A lifting fork takes microplates one at a time from under a stack that rests on two sprung teeth. Each side of the fork needs a piece that rises with it and spreads the tooth on that side, at least 2 mm clear of the plate, until the removed plate and its lid, about 17 mm tall together, have sunk below the tooth.

Sideways sizes are from the lane's centre plane. The plate's edge is at 42.74 mm and the fork's upright outer face at 44.2 mm; that face is 90 mm wide and over 100 mm deep. The tooth is 38 mm wide. Its sloping underside runs from 47.4 mm at the bottom to 41.4 mm at the tip, 9 mm higher, and it pushes inward with up to 15 N. The slot that the piece travels in ends at 46.3 mm and is 40 mm wide. With the fork down, the tooth's lowest edge is 26.5 mm above the fork's top, and the piece must be clear of it. The air is humid, with wiping by detergent. Yearly need: 160.

Only 2.1 mm lies between the fork's face and the end of the slot, so a flat strip on that face is the natural form. I use 1.5 mm stainless 304, laser-cut and passivated with the fork.

Its outer face then stands at 45.7 mm. That spreads the tooth 4.3 mm, holds it 3 mm clear of the plate, and leaves 0.6 mm to the slot. The slope that parts them is already on the tooth, so the strip's top edge can stay square.

It rises 24 mm above the fork. That is 7 mm more than the lidded plate, so the tooth cannot close on the lid, yet with the fork down it still sits 2.5 mm below the tooth.

The width is 38 mm, to bear on the whole tooth. With 15 N at the top edge, 15 x 24 / 14.25 mm³ gives 25 MPa, and the strip bends under 0.05 mm. Another 30 mm laps down the fork's face to give room for spot welds.

The model, in FreeCAD:

```python
"""Horn: the strip that spreads one tooth.

x runs along the fork's face, y up from the fork's top, and z outward from that face, which is 44.2 mm from the lane's centre plane.
"""

import FreeCAD as App
import Part
from FreeCAD import Vector


def pair(half, middle=0):
    return [middle - half, middle + half]


TOOTH_SPAN = 38
HORN_T = 1.5
HORN_UP = 24
HORN_LAP = 30


def slab(xs, ys, zs, r=0):
    size = abs(xs[1] - xs[0]), abs(ys[1] - ys[0])
    box = Part.makeBox(*size, zs[1] - zs[0], Vector(min(xs), min(ys), zs[0]))
    if not r:
        return box
    upright = [e for e in box.Edges if e.BoundBox.ZLength > e.BoundBox.XLength + e.BoundBox.YLength]
    return box.makeFillet(r, upright)


horn = slab(pair(TOOTH_SPAN / 2), (-HORN_LAP, HORN_UP), (0, HORN_T), 1)

result = horn
Part.show(result)
```
